At each end of a servo rotor we need a ring that takes the weight for balancing and closes the row of magnets. Two go into a motor, so 60,000 a year.

The ring slides onto a 21.97 mm shaft seat and is bonded there. One face lies against a steel core, 46 mm across, and the ends of eight strong magnets around it, which reach 53 mm across. It must not lead their flux from pole to pole. A band of fibre and resin, 0.3 mm thick, is wound over magnets and rings together and needs a firm edge to end on.

The stator bore is 55 mm. Along the shaft there are 3.8 mm between the core's end and the nearest fixed part. Top speed is 4,000 rpm, and the rotor gets warm.

A steel ring against the magnet ends would short part of their flux, so the ring is brass C260. A flat disc is quickest blanked, here from 3 mm strip in a compound die. That thickness leaves 0.8 mm to the fixed part.

The outside is 53 mm, level with the crowns of the magnets, so the band runs straight off them onto the ring and ends on solid metal.

Eight 4 mm holes on a 38 mm circle take the balancing weight. One hole filled with brass adds 0.32 g at 19 mm, about 6 g·mm. The 45° spacing lets two neighbouring holes share a correction that falls between them.

A blanked bore is partly torn, so it is reamed to 22 mm, which gives the bond an even 0.03 mm of play.

The model, in CadQuery:

```python
"""Balance ring."""

import cadquery as cq

CORE_D = 46
CORE_BORE = 22
MAGNET_T = 3.5
ROTOR_D = CORE_D + 2 * MAGNET_T
RING_T, RING_HOLE_D, RING_PCD, RING_HOLES = 3, 4, 38, 8

result = (
    cq.Workplane("XY")
    .circle(ROTOR_D / 2)
    .circle(CORE_BORE / 2)
    .extrude(RING_T)
    .faces(">Z")
    .workplane(origin=(0, 0, RING_T))
    .polarArray(RING_PCD / 2, 0, 360, RING_HOLES)
    .hole(RING_HOLE_D)
)
```
